- Fills the space between a robot's screen and its column, and hides the bracket and leads there.
- Datum: the screen's centre, on the back of its housing; x across, y up, z toward the column.
- Screen housing: 304 × 516 mm.
- Column: 140 mm wide, front face at z = 19.55, top at y = 146.
- Bracket, from y = −239 to 91: flanges 172 mm wide and 1.9 mm thick on the housing; a crown 96 mm wide that reaches the column.
- M4 screws from behind pass through cover, flange and housing at x = ±81, y = −209, −64 and 81.
- Screw heads on the column at x = ±32, y = 114, 2.8 mm high.
- Leads come out of the column at (0, 6) and go up past y = 150, where a separate cover begins.
- Wiped daily, 100 a year.

It is a shallow box with a window, nearly flat, so I rout it from 19.05 mm ABS plate: no mould, and the plate's own thickness leaves 0.5 mm to the column.

It is 180 mm wide, 20 mm more than the column each side. That brings the screws at x = ±81 out beside the column, where a key reaches them. They run through solid side walls 15 mm wide, which take the clamping force.

From the front I clear a room 150 mm wide, leaving 3 mm of back. It is open at the top, so the leads pass on behind the next cover. A relief 1.9 mm deep and 173 mm wide takes the bracket's flanges, so the side walls still sit flat on the housing. A window 98 mm wide lets the crown through to the column. It runs on up to y = 126, past the screw heads at 114. The cover ends at y = 149.75, half of a 0.5 mm seam.

The model, in build123d:

```python
"""Spine cover."""

from build123d import *

CUT = Mode.SUBTRACT
SIDES = (1, -1)
CLEAR = {2: 2.4, 3: 3.4, 4: 4.5, 5: 5.5, 6: 6.6, 8: 9.0}
cutter_r = 3.5


def both(points):
    """The points and their mirror images across the middle plane."""
    return [(s * x, y) for x, y in points for s in SIDES]


seam = 0.5
cap_row = 1308
screen_z = 1194
spine_w, spine_t, spine_y, spine_wall, spine_floor, spine_edge_r = 180, 19.05, (-251, 276), 15, 3, 3
head_screws = both([(81, y) for y in (-209, -64, 81, 191, 234)])
head_sink = 1
bracket_t, bracket_w, bracket_span, bracket_y = 1.9, 96, 172, (-239, 91)
hatch_y = 150


def panel(size, r, holes=(), d=0, at=(0, 0)):
    """A rectangle with round corners and holes."""
    with BuildSketch() as outline:
        with Locations(at):
            RectangleRounded(*size, r)
        if holes:
            with Locations(*holes):
                Circle(d / 2, mode=CUT)
    return outline.sketch


def between(width, y0, y1, r):
    return panel((width, y1 - y0), r, at=(0, (y0 + y1) / 2))


def dots(points, d, plane=Plane.XY):
    with BuildSketch(plane) as circles:
        with Locations(*points):
            Circle(d / 2)
    return circles.sketch


def level(z):
    return Plane.XY.offset(z)


bracket_screws = [p for p in head_screws if p[1] < hatch_y]


def spine_sketches():
    """The cover's outline, the same run on past the seam, its room, the relief for the bracket's flanges and the window for its crown."""
    low, past = spine_y[0], hatch_y + 20
    return dict(outline=between(spine_w, low, hatch_y - seam / 2, 0.5), rim=between(spine_w, low, past, 4), room=between(spine_w - 2 * spine_wall, low + 4, past, 8),
                relief=between(bracket_span + 1, bracket_y[0] - 3, bracket_y[1] + 3, cutter_r), window=between(bracket_w + 2, bracket_y[0] - 2, cap_row + 12 - screen_z, cutter_r))


def spine_piece(shape, pockets, screws):
    with BuildPart() as spine:
        extrude(shape["rim"], amount=spine_t)
        fillet(spine.edges().group_by(Axis.Z)[-1], spine_edge_r)
        extrude(shape["outline"], amount=spine_t, mode=Mode.INTERSECT)
        for pocket, deep in ((shape["room"], spine_t - spine_floor), *pockets):
            extrude(pocket, amount=deep, mode=CUT)
        for points, d, sink_d, sink in screws:
            extrude(dots(points, d), amount=spine_t, mode=CUT)
            extrude(dots(points, sink_d, level(spine_t)), amount=-sink, mode=CUT)
    return spine.part


shape = spine_sketches()

result = spine_piece(shape, [(shape["relief"], bracket_t), (shape["window"], spine_t)], [(bracket_screws, CLEAR[4], 8.5, head_sink)])
```
